- Job: give a knee brace a true seat under the welded steel beam of a gantry. The beam may be 1 mm out of straight.
- Datum: the seat's centre on the beam's underside.
- Beam: 150 mm wide tube with a 6 mm wall and 12 mm corner radii, so 126 mm of its underside is flat.
- Brace: ends in a plate 260 mm along the beam and 100 mm across, with M8 threads at ±112 mm along and ±26 mm across.
- Four M8 screws come down through the beam and reach 20 mm below its underside. Each runs in a steel sleeve that stands on the beam's lower wall, so that the screws don't crush the tube. They need at least 9 mm of thread in the brace's plate.
- Load, when the carriage hits its end stop: up to 6 kN along the beam and 3.5 kN up or down.
- Indoors; 200 a year.

The seat has to be machined true after the beam is welded, and a 6 mm tube wall has nothing to spare for that. So I add a separate S235 plate, laser-cut with some stock, welded on and then faced to 10 mm.

The thickness follows from the screws: 20 mm of reach less 10 mm leaves 10 mm of thread in the brace's plate.

At 260 x 100 mm it supports the brace's whole plate. Across the beam it leaves 13 mm of flat tube on each side for a fillet weld.

The four holes are 10 mm, which gives the M8 screws 1 mm of play all round to meet the brace's threads. The joint therefore holds by friction. Four screws at about 16 kN, less a pull of 3.5 kN, grip with 9.1 kN at a friction of 0.15, against 6 kN along the beam. The corners have a 5 mm radius.

The part in build123d (millimetres):

```python
"""Brace pad. The origin is the middle of its machined lower face, 10 mm below the datum on the beam's underside; z points up to the beam."""

from build123d import *

DOWN = (0, 0, -1)
ON = (Align.CENTER, Align.CENTER, Align.MIN)
SIDES = (-1, 1)
BRACE_PLATE_W = 100
BRACE_PLATE_R = 5
PAD_T = 10
TOP_PLATE_L, TOP_SCREW = 260, (112, 26)  # under the beam
BRACE_HOLE = 10


def corners(along, across, z):
    return [(a * along, b * across, z) for a in SIDES for b in SIDES]


def facing(points, way):
    """A place at each point, with z along way."""
    return [Location(Plane(origin=point, z_dir=way)) for point in points]


def drilled(points, way, d, depth):
    with Locations(*facing(points, way)):
        Cylinder(d / 2, depth, align=ON, mode=Mode.SUBTRACT)


with BuildPart() as pad:
    with BuildSketch():
        RectangleRounded(TOP_PLATE_L, BRACE_PLATE_W, BRACE_PLATE_R)
    extrude(amount=PAD_T)
    drilled(corners(*TOP_SCREW, PAD_T), DOWN, BRACE_HOLE, PAD_T)

result = pad.part
```
